Fertiliser poured from sacks brings lumps that would block a drone's spreader, whose narrowest passage is 23 mm wide. This part sits in the hopper's filler neck and holds them back, while granules of up to 5 mm run through quickly. The neck is 119 mm in the bore and 124 mm outside, and its top face is the datum. The closed lid's underside lies 3.5 mm above it, and a 3 mm foam ring between the two must be squeezed to about 2 mm. Below the neck the hopper is open. The user lifts the part out by hand to empty it. Fertiliser is corrosive and the hopper is washed daily. One per aircraft makes 20,000 a year.

I make a basket rather than a flat screen, so that lumps collect below the rim and the lid still closes. It hangs about 24 mm into the neck, with 0.5 mm of room round it at the top and more below, so it comes out freely. The basket alone would give nothing to lift it by: the flange ends flush with the neck's outside, the wall is smooth, and a fingertip does not enter the holes. So a fin to pinch stands on a bar beside the middle hole: 40 mm long, 20 mm high, 2.2 mm thick at the foot and 1.5 mm at the top, which lies 4 mm below the rim, clear of the lid. Its foot is narrower than the bar, so it covers no hole.

The floor has 37 square holes of 11 mm. That is over twice the largest granule, so a single one drops through. Poured in a heap, granules can bridge holes of less than about five times their size even when dry. Here that means all granules over about 2.2 mm, so the basket may need shaking as it is filled; how dry and damp granules run is to be tested. The diagonal is under 16 mm, so what passes also clears the 23 mm passage. The bars between are 3 mm wide.

The flange takes its thickness from the lid: 3.5 mm less 2 mm of squeezed foam leaves 1.5 mm. I make it 1.4 mm and keep 0.1 mm for the trimmed neck. The lid's foam then holds the sieve down in flight.

Polypropylene shrugs off fertiliser and is cheap. Walls of 1.5 mm, straight-through holes and a fin that narrows upward need only a plain two-part tool.

CAD program (build123d, mm):

```python
"""Sieve. Keeps lumps out. The neck's top face lies at z = 710."""

import math
from build123d import *

WALL = 2.5  # of the filler neck
FILL_D = 124
FILL_TOP = 710
SIEVE_T = 1.5
SIEVE_Z = 686
SIEVE_PITCH = 14
UP = (0, 0, 1)
CUT = Mode.SUBTRACT


def slope(angle):
    return math.tan(math.radians(angle))


def spot(place, *point):
    return (place * Pos(*point)).position


def way(place, direction):
    return spot(place, *direction) - place.position


def rounded_path(points, radii, closed=False):
    """Straights and arcs through corner points."""
    points, corners = [Vector(p) for p in points], []
    for k, (p, r) in enumerate(zip(points, radii)):
        if not r:
            corners.append([p])
            continue
        a, b = (points[k - 1] - p).normalized(), (points[(k + 1) % len(points)] - p).normalized()
        half = math.radians(a.get_angle(b)) / 2
        corners.append([p + a * (r / math.tan(half)), p + (a + b).normalized() * (r / math.sin(half) - r), p + b * (r / math.tan(half))])
    edges = []
    for here, there in zip(corners, corners[1:] + corners[:closed]):
        if len(here) == 3:
            edges.append(Edge.make_three_point_arc(*here))
        edges.append(Edge.make_line(here[-1], there[0]))
    return Wire(edges)


def outline(points, z=0, plane=Plane.XY):
    """A sketch through corners (x, y) or (x, y, radius)."""
    return Face(rounded_path([plane.from_local_coords((p[0], p[1], z)) for p in points], [p[2] if len(p) > 2 else 0 for p in points], True))


def turned(profile, mode=Mode.ADD, at=Location(), arc=360):
    """A revolve of corners (radius, z) about the z axis of a place."""
    return revolve(at * outline(profile, plane=Plane.XZ), Axis(at.position, way(at, UP)), arc, mode=mode)


def posts(points, d, z0, z1, angle=0, mode=Mode.ADD, at=Location()):
    """Round bosses or holes, d across at z0 and narrowing toward z1."""
    with BuildPart(mode=Mode.PRIVATE) as post:
        turned([(0, z0), (d / 2, z0), (d / 2 - abs(z1 - z0) * slope(angle), z1), (0, z1)])
    add([at * Pos(*p) * post.part for p in points], mode=mode)


def disc(d, z0, z1, angle=0, mode=Mode.ADD, at=Location()):
    posts([(0, 0)], d, z0, z1, angle, mode, at)


def sieve_profile(wall=0):
    r, top = FILL_D / 2 - WALL - 0.4 - wall, FILL_TOP + SIEVE_T
    return [(0, SIEVE_Z + wall), (r - 2, SIEVE_Z + wall, 3 - wall), (r, top), (0, top)]


with BuildPart() as sieve:
    turned(sieve_profile())
    disc(FILL_D, FILL_TOP + 0.1, FILL_TOP + SIEVE_T)  # 0.1 for the trim of the neck
    turned(sieve_profile(SIEVE_T), CUT)
    with BuildSketch(Plane.XY.offset(SIEVE_Z)):
        with Locations([(x, y) for x in range(-42, 43, SIEVE_PITCH) for y in range(-42, 43, SIEVE_PITCH) if math.hypot(x, y) < 45]):
            Rectangle(11, 11)
    extrude(amount=SIEVE_T, mode=CUT)
    with BuildSketch(Plane.XY.offset(SIEVE_Z + SIEVE_T)):
        with Locations((SIEVE_PITCH / 2, 0)):  # on the bar beside the middle hole
            Rectangle(2.2, 40)
    extrude(amount=20, taper=1)  # a fin to lift it out by

result = sieve.part
```
